Each joint drive reads two angles on one circuit board, and this small carrier holds the motor's magnet: a ring 15 mm outside, 10.05 inside and 3 high.

Take the end of the hollow rotor shaft as zero. The shaft has a socket 7 mm across and 4.5 deep, then a 5 mm bore. The ring magnet must lie from 1 to 4 mm above the shaft's end. The board is at 6 mm. The shaft is 10 mm across at its end, and a ball bearing on it ends at zero too: its inner ring, 12.9 mm across, turns with the shaft, but its outer ring stands still and mustn't be touched.

A 4 mm rod comes up through the shaft and turns with the joint, much more slowly. On its tip sits a second magnet, 4 mm across, from 2 to 4 mm. The carrier surrounds it, mustn't touch it, and mustn't draw its field away from the board. The rotor reaches 6750 rpm. Annual need: 550.

A steel carrier would lie right round the second magnet and draw in its field, so this one is aluminium, 7075. It's turned from bar.

A spigot of 6.95 mm goes 4 mm into the shaft's socket. The 0.05 mm gap takes retaining compound; a press fit would load the spigot's wall, which is only 1 mm thick. A flange 12 mm across and 1 mm high rests on the shaft's end and sets the magnet's height. It stays within the bearing's inner ring, so it can't rub on the outer one. Above it a 10 mm land, 3 mm long, centres the ring magnet, which is bonded on with 0.05 mm for the adhesive.

The 5 mm bore continues the shaft's own and leaves 0.5 mm round the rod. The top ends level with both magnets, 2 mm under the board.

The model, in FreeCAD:

```python
"""Encoder hub. z is measured from the rotor shaft's end."""

import FreeCAD as App
import Part
from FreeCAD import Vector

BOND = 0.05
LEAD_IN = 0.3
SHAFT_BORE = 5
ENCODER_SPIGOT = (7, 4)  # an aluminium hub carries the rotor's magnet, so that no steel lies round the output's


def turn(profile):
    """Revolves (diameter, z) corners, listed up the outside and down the bore."""
    points = [Vector(d / 2, 0, z) for d, z in profile]
    face = Part.Face(Part.makePolygon(points + points[:1]))
    return face.revolve(Vector(0, 0, 0), Vector(0, 0, 1), 360)


d, deep = ENCODER_SPIGOT
spigot = d - BOND

# square outer corners get a lead-in
result = turn([
    (spigot - 2 * LEAD_IN, -deep),
    (spigot, -deep + LEAD_IN),
    (spigot, 0),
    (12 - 2 * LEAD_IN, 0),
    (12, LEAD_IN),
    (12, 1 - LEAD_IN),
    (12 - 2 * LEAD_IN, 1),
    (10, 1),
    (10, 4 - LEAD_IN),
    (10 - 2 * LEAD_IN, 4),
    (SHAFT_BORE, 4),
    (SHAFT_BORE, -deep),
])
Part.show(result)
```
